Rotor arms of an octocopter plug into tubes on its body. The tube's end needs a fitting that grips the arm without play and frees it by hand.

- Tube: aluminium, eight-sided, 22 wide, 34 high, 6 mm bevels, edges rounded to 3 mm outside, wall 1.2 mm. It may be cut to suit.
- Datum: the mouth, where the arm's shoulder stops, and the tube's axis. The tube ends 4 mm behind the mouth.
- The arm's spigot reaches 50 mm in, with 0.15 mm play on its bevels and 0.5 mm on its flats. A notch across its top, 6 mm wide and down to 11.8 mm above the axis, lets the stud pass; the arm comes out once the stud is drawn.
- A cam lever, 10 mm wide, pulls 2.5 kN over 1.4 mm. Its M5 stud crosses 15 mm behind the mouth, 14.5 mm above the axis. It is 40 mm long, and its nut takes 9 mm. The nut is 13 mm across, with a collar 10 mm across and 4 mm high toward the clamp.
- Load: two rotors lift 60 N each, 298 mm outside the mouth: 36 N m.
- Outdoor use, assembled weekly.
- 400 a year.

The lever has only 1.4 mm of stroke, so the clamp must close easily and still be stiff below. I mill it from 6061-T6.

A sleeve, 40 mm long with walls of 1.85 mm, is bonded over the tube with a 0.15 mm glue line; epoxy goes in through a 2 mm hole underneath. A 4 mm lip covers the tube's end and continues its bore. A 2 mm chamfer leads the spigot in.

A 3 mm slit runs along the top, and a second crosses it 26.5 mm behind the mouth. Without the cross slit the closed tube behind would hold the jaws apart. The tube inside needs the same two slits, and a notch for the stud, 6 mm wide and down to 11.8 mm above the axis. The jaws press on the spigot's upper bevels and wedge it down onto the lower ones.

An 18 mm long barrel thickens the clamp where the stud pulls. Its ears stand 30 mm across, which leaves the 40 mm stud enough length for the nut. Grooves 11 mm wide let the lever's 10 mm cam bear on one ear and the nut's collar on the other. Shut, the lever lies over the top. Above the 5.5 mm stud hole 3.75 mm of metal remains.

The part in CadQuery (millimetres):

```python
"""Root sleeve. A slit clamp, bonded on the tube up to its lip. The lever's stud draws its jaws together, and their bevels wedge the spigot down between the tube's lower ones.
X runs out along the tube's axis and Z up; the mouth is at x = -24."""

import math
import cadquery as cq

CLEAR = {2.5: 2.9, 3: 3.4, 4: 4.5, 5: 5.5}
BOND = 0.15  # glue line, a side: more than a tube strays
TUBE_W, TUBE_H, TUBE_BEVEL, TUBE_R, TUBE_WALL = 22, 34, 6, 3, 1.2
SLEEVE_WALL = 2
ROOT_FROM = 24
SLEEVE_LENGTH, BARREL_D, BARREL_LENGTH, BARREL_GROOVE, EAR_HALF, EAR_TOP = 40, 41, 18, 11, 15, 21
SLEEVE_LIP, MOUTH_LEAD, SLIT_W = 4, 2, 3
JAW_END, JAW_ROOT = 50.5, -5  # a cross slit, this far behind the origin and with its round end centred at this height, frees the clamp's two jaws
PIN_AT = 39
PIN_Z = 14.5
PIN_D = 5
GLUE_HOLE = 2
SLEEVE_GLUE_AT = 58


def both(points):
    """Points of the left side, followed by their mirror images."""
    return [*points, *[(-x, *rest) for x, *rest in reversed(points)]]


def octagon(start, end, grow=0.0):
    """The tube's section, grown all round and extruded along X."""
    y, z, bevel = TUBE_W / 2 + grow, TUBE_H / 2 + grow, TUBE_BEVEL + grow * (2 - math.sqrt(2))
    return (
        cq.Workplane("YZ", origin=(start, 0, 0))
        .polyline(both([(y - bevel, -z), (y, bevel - z), (y, z - bevel), (y - bevel, z)]))
        .close()
        .extrude(end - start)
        .edges("|X")
        .fillet(TUBE_R + grow)
    )


def clamp_slit():
    """Along the top and then across, so that the jaws close with 0.35 kN and 160 MPa."""
    along = (
        cq.Workplane("XY", origin=(-JAW_END, 0, 0))
        .box(JAW_END - ROOT_FROM, SLIT_W, TUBE_H, centered=(False, True, False))
    )
    across = (
        cq.Workplane("XZ")
        .center(-JAW_END, JAW_ROOT + TUBE_H / 2)
        .slot2D(TUBE_H + SLIT_W, SLIT_W, 90)
        .extrude(TUBE_W, both=True)
    )
    return along.union(across)


low = TUBE_H / 2 + SLEEVE_WALL
barrel_plane = cq.Workplane("YZ", origin=(-PIN_AT - BARREL_LENGTH / 2, 0, 0))
ears = (
    barrel_plane.center(0, EAR_TOP / 2)
    .rect(2 * EAR_HALF, EAR_TOP)
    .extrude(BARREL_LENGTH)
    .edges("|X and >Z")
    .fillet(2)
)
barrel = (
    cq.Workplane("YZ", origin=(-PIN_AT - BARREL_LENGTH / 2, 0, 0))
    .circle(BARREL_D / 2)
    .extrude(BARREL_LENGTH)
    .union(ears)
    .edges("|X")
    .edges(cq.selectors.BoxSelector((-PIN_AT - 1, -EAR_HALF - 0.1, 13), (-PIN_AT + 1, EAR_HALF + 0.1, PIN_Z)))
    .fillet(8)
    .cut(
        cq.Workplane("YZ", origin=(-PIN_AT - BARREL_LENGTH / 2, 0, 0))
        .center(0, -1.5 * low)
        .rect(BARREL_D, low)
        .extrude(BARREL_LENGTH)
    )
)

sleeve = (
    octagon(-ROOT_FROM - SLEEVE_LENGTH, -ROOT_FROM, SLEEVE_WALL)
    .union(barrel)
    .cut(octagon(-ROOT_FROM - SLEEVE_LENGTH, -ROOT_FROM - SLEEVE_LIP, BOND))
    .cut(octagon(-ROOT_FROM - SLEEVE_LIP, -ROOT_FROM, -TUBE_WALL))
)
mouth = sleeve.faces(">X").val().innerWires()[0]
sleeve = sleeve.newObject(mouth.Edges()).chamfer(MOUTH_LEAD)

grooves = (
    cq.Workplane("XY")
    .pushPoints([(-PIN_AT, side * (EAR_HALF + BARREL_D) / 2) for side in (1, -1)])
    .rect(BARREL_GROOVE, BARREL_D - EAR_HALF)
    .extrude(30, both=True)
)
pin_hole = (
    cq.Workplane("XZ")
    .center(-PIN_AT, PIN_Z)
    .circle(CLEAR[PIN_D] / 2)
    .extrude(EAR_HALF, both=True)
)
glue_hole = (
    cq.Workplane("XY", origin=(-SLEEVE_GLUE_AT, 0, -low))
    .circle(GLUE_HOLE / 2)
    .extrude(SLEEVE_WALL)
)

result = sleeve.cut(grooves).cut(clamp_slit()).cut(pin_hole).cut(glue_hole)
```
